A hatch in the forearm of a palletizing arm gives access to its cables. This seal lies between the hatch's sheet cover and the casting. Datum: the middle of the hatch's wide end.

- Cover: 2 mm steel, 158 mm long, tapering from 60 to 40 mm high, with 5 mm corners.
- Opening: from 20 to 138 mm along, tapering from 36 to 22 mm high.
- Four M4 screws: at 10 mm along, 21 above and below the middle line; at 149 mm along, 13 above and below.
- A steel ring, 8 mm across and 2 mm high, stands round each screw and sets the gap. The seal should hold the rings while the cover goes on.
- It keeps out dust and spray (IP63), also after the hatch has been opened for service.
- 300 a year.

The screws stand 139 mm apart along the hatch, and a 2 mm cover bows between them if the seal pushes back hard. That rules out solid rubber. Closed-cell EPDM foam, 3 mm thick and squeezed to the rings' 2 mm, presses with only about 0.08 MPa. Over roughly 4300 mm² that is 340 N, or 86 N a screw.

The outline follows the cover and the inside follows the opening, which leaves a band at least 10 mm wide along the sides and 20 mm at the ends. The ring holes are 7.7 mm for 8 mm rings, so the foam grips them and seal and rings go on as one piece.

I cut it by laser from sheet: at 300 a year that needs no die, and the blade-free cut doesn't squash the foam.

The model, in CadQuery:

```python
"""Forearm gasket. x counts from the axis of the arm's elbow: the middle of the hatch's wide end is at x = 540, y = 0."""

import cadquery as cq

FOAM_T = 3
LIMITER_HOLE = 7.7
HATCH, HATCH_WINDOW = ((540, 30), (698, 20)), ((560, 18), (678, 11))  # x and half height at each end
HATCH_HOLES = ((550, -21), (550, 21), (689, -13), (689, 13))


def hatch_blank(ends, radius):
    (x0, h0), (x1, h1) = ends
    return (
        cq.Workplane("XY")
        .polyline([(x0, -h0), (x1, -h1), (x1, h1), (x0, h0)])
        .close()
        .extrude(FOAM_T)
        .edges("|Z")
        .fillet(radius)
    )


result = (
    hatch_blank(HATCH, 5)
    .cut(hatch_blank(HATCH_WINDOW, 6))
    .faces(">Z")
    .workplane(origin=(0, 0, 0))
    .pushPoints(HATCH_HOLES)
    .hole(LIMITER_HOLE)
)
```
